The lower handle of a toggle clamp is squeezed with up to 350 N and passes 6.6 kN between two pivots. Its datum is the front pivot, in mm, x rearwards and y towards the upper handle. There it straddles a 7.5 mm thick jaw, which swings past it as the clamp opens. A link with a 7.5 mm thick, 13 mm round boss turns at (26.2, 15). Both joints use 6.8 mm pins that step down to 6 mm in one wall. A release lever, 7.5 mm wide, turns inside on a 2.8 mm pin at (87.5, 21). Its nose needs a floor at y = 11.6 near x = 68, and its tail, 62 mm behind the pin, is pressed down to about y = 10 by a finger. We need 100,000 a year, for workshops and damp vans.

A channel suits this part: it straddles the jaw and link, houses the lever and gives the hand a smooth back. I press it from 2.5 mm C45 strip and harden it to 44 HRC. Bare C45 would rust in a damp van, so I chrome-plate it, and bake it straight after so that hydrogen from the bath doesn't crack the hard steel. It is 12.9 mm wide outside, which leaves 7.9 mm for its 7.5 mm neighbours.

The tip is 152 mm from the front pivot, five times the 30 mm between the pivots, to keep the squeeze low. A rounded end closes the channel there.

In front, the back is cut away to form a fork, so the jaw can swing through. The pivot holes are 6.8 mm in one wall and 6 mm in the other, to seat the stepped pins. The smaller one bears 3.3 kN / (6 × 2.5 mm) = 220 MPa.

The back follows a gentle S with a level stretch under the lever's nose. Behind the lever's pin the walls drop, so that a finger can press the tail down between the handles.

CAD program (CadQuery, mm):

```python
"""Moving handle. The brief's datum, the front pivot, is B here: the origin lies 1.5 mm behind it and 38 mm nearer the upper handle."""

import math

import cadquery as cq

B = (-1.5, -38)
C = (24.7, -23)
LEVER_PIN = (86, -17)
PIVOT_D, LEVER_HOLE_D, PIN_PLAY = 7, 3, 0.2
PIVOT_SEATS = (PIVOT_D - PIN_PLAY, 6)
JAW_T = 7.5
SHEET = 2.5
SIDE_PLAY = 0.2
FORK_R = 2.5
GAP = JAW_T + 2 * SIDE_PLAY  # between the cheeks, and in the fork
WIDE = GAP + 2 * SHEET
NOSE_Y = -26.4  # the lever's nose lies on the handle's floor
HANDLE_BACK = [(-26, -72.5, 0), (7, -45.2, 20), (42, -33, 120), (64, NOSE_Y - SHEET, 40), (83, NOSE_Y - SHEET, 50), (114, -33.5, 110), (144.5, -31.8, 0)]
HANDLE_SIDE = [(-12, -36.2, 6.8), (29, -14, 35), (89, -12.8, 14), (108, -22.5, 50), (143, -26.3, 20), (153, -30, 0), (153, -52, 0), (12, -52, 0), (9.5, -41.5, 1), (-5.5, -47.5, 6.8)]
HANDLE_R, FORK_X = 5.5, 15  # set for thick work, the fork's root meets the jaw and ends the opening
TROUGH_H = 21  # the walls before they are trimmed


def trace(corners, plane="XY", close=False):
    """A line through corners (x, y, radius), each rounded to its radius."""
    path = cq.Workplane(plane)
    for i, (x, y, r) in enumerate(corners):
        corner = start = cq.Vector(x, y)
        if r:
            back = (cq.Vector(corners[i - 1][:2]) - corner).normalized()
            ahead = (cq.Vector(corners[(i + 1) % len(corners)][:2]) - corner).normalized()
            half = back.getAngle(ahead) / 2
            reach = r / math.tan(half)
            start, end = corner + back * reach, corner + ahead * reach
            middle = corner + (back + ahead).normalized() * (r / math.sin(half) - r)
        path = path.lineTo(start.x, start.y) if i else path.moveTo(start.x, start.y)
        if r:
            path = path.threePointArc(middle, end)
    return path.close() if close else path.wire()


def spoon(back, width, r, wall, height):
    """The round end that closes a trough."""
    z = width / 2 - wall
    before, end = [cq.Vector(c[:2]) for c in back[-2:]]
    plane = cq.Plane(end, (0, 0, 1), before - end)
    half = [(0, wall, 0), (z, wall, r - wall), (z, height, 0), (0, height, 0)]
    return trace(half, plane, close=True).revolve(180, (0, 0, 0), (0, 1, 0))


def trough(back, width, r, wall=0):
    """A round-backed bar along the line of the back, or with a wall the room in it."""
    z = width / 2 - wall
    start, ahead = [cq.Vector(c[:2]) for c in back[:2]]
    plane = cq.Plane(start, (0, 0, 1), start - ahead)
    section = [(-z, wall, r - wall), (z, wall, r - wall), (z, TROUGH_H, 0), (-z, TROUGH_H, 0)]
    body = trace(section, plane, close=True).sweep(trace(back).val())
    return body.union(spoon(back, width, r, wall, TROUGH_H))


def channel(back, side, width, r, wall):
    piece = trough(back, width, r).cut(trough(back, width, r, wall))
    return piece.intersect(trace(side, close=True).extrude(width, both=True))


def forked(part, x):
    """Cuts a channel's back away ahead of x, for a jaw."""
    slot = (
        cq.Workplane("XZ")
        .center(x - 25, 0)
        .rect(50, GAP)
        .extrude(80, both=True)
        .edges("|Y")
        .fillet(FORK_R)
    )
    return part.cut(slot)


MOVING_HANDLE_HOLES = [(B, *PIVOT_SEATS), (C, *PIVOT_SEATS), (LEVER_PIN, LEVER_HOLE_D)]

part = forked(channel(HANDLE_BACK, HANDLE_SIDE, WIDE, HANDLE_R, SHEET), FORK_X)

for at, *sizes in MOVING_HANDLE_HOLES:
    part = part.cut(cq.Workplane("XY").center(*at).circle(sizes[-1] / 2).extrude(WIDE, both=True))
    if len(sizes) > 1:
        part = part.cut(cq.Workplane("XY").center(*at).circle(sizes[0] / 2).extrude(WIDE))

result = part
```
